Four of these carry a heavy robot arm one metre above the floor, so the yearly need is 800. Heights are from the floor. The leg stands on a steel foot plate whose top is at 19.05 mm, and carries a steel top plate whose underside is at 968.6 mm. Both plates close its ends completely. The top plate's edges lie flush with the leg's two outer sides, the ones without rails.

Two horizontal rails meet it on each of two neighbouring sides. They are 152.4 mm square, centred on the leg, with their tops at 495 and 968.6 mm. Foot, rails and top plate become one permanent frame with the leg.

A stop at the arm's peak torque loads the leg with 35 kN along its length and 7 kN across it. The robot's accuracy depends on the stand, so stiffness matters more than strength. The frame is painted and stands in dusty sheds.

A square tube of the rails' own size, 152.4 mm, gives each rail 127 mm of flat face to be welded to. The rail's upright walls stand over the leg's rounded corners, and the weld fills the groove there. I take S235 with a 6.35 mm wall, sawn square to 949.55 mm, which is the distance between the two plates. The lower end needs no other shaping. The upper end does: the top plate ends flush with the leg's two outer sides, so a fillet weld finds no ledge there. The upper edges of those two sides (-X and -Y in the program), and the rounded corner between them, therefore have a 5 mm bevel at 45 degrees, which the weld fills. The remaining 1.35 mm of the wall stands square against the plate.

The section has about 3,600 mm², so 35 kN gives 10 MPa. Below the lower rail 324 mm of leg stand free. Even as a plain cantilever, 7 kN there adds about 14 MPa. The stress stays near a tenth of the yield strength, and the rest of the section serves stiffness.

Welding plates onto both ends would trap hot air, which blows through the last of the seam. A 6 mm hole through one wall, 60 mm above the lower end, lets it out.

The part in CadQuery (millimetres):

```python
"""Pedestal leg. It stands upright along z, and z = 0 is half-way up it, 493.8 mm above the floor."""

import cadquery as cq

STAND_HEIGHT = 1000
TUBE = 152.4
TUBE_WALL = 6.35
STAND_PLATE = 25.4
STAND_PAD = (-55, 32, 85, 6)  # steel pads between the top plate and the robot; only the last figure, their thickness, is used here
STAND_TOP = STAND_HEIGHT - STAND_PAD[3]
STAND_FOOT = (270, 19.05)
WELD_BEVEL = 5  # at 45 degrees, under the top plate's flush edges

LEG_LENGTH = STAND_TOP - STAND_PLATE - STAND_FOOT[1]


def make_square_tube(length):
    bore = (
        cq.Workplane("XY")
        .box(TUBE - 2 * TUBE_WALL, TUBE - 2 * TUBE_WALL, length)
        .edges("|Z")
        .fillet(TUBE_WALL)
    )
    return cq.Workplane("XY").box(TUBE, TUBE, length).edges("|Z").fillet(2 * TUBE_WALL).cut(bore)


def pedestal_leg():
    vent = (  # vent for welding
        cq.Workplane("YZ", origin=(TUBE / 2, 0, 60 - LEG_LENGTH / 2))
        .circle(6 / 2)
        .extrude(-2 * TUBE_WALL)
    )
    return make_square_tube(LEG_LENGTH).cut(vent)


def make_pedestal_leg():
    """The upper edges of the outer sides, -X and -Y, are bevelled for the weld, and so is the corner between them."""
    # A wider block, 1 mm clear of the leg, whose bevel trims the leg at these edges only
    block = (
        cq.Workplane("XY")
        .box(2 * TUBE, 2 * TUBE, LEG_LENGTH + 2)
        .edges("|Z")
        .fillet(2 * TUBE_WALL + 1)
        .faces(">Z")
        .edges()
        .chamfer(WELD_BEVEL + 2)
        .translate((TUBE / 2 - 1, TUBE / 2 - 1, 0))
    )
    return pedestal_leg().intersect(block)


result = make_pedestal_leg()
```
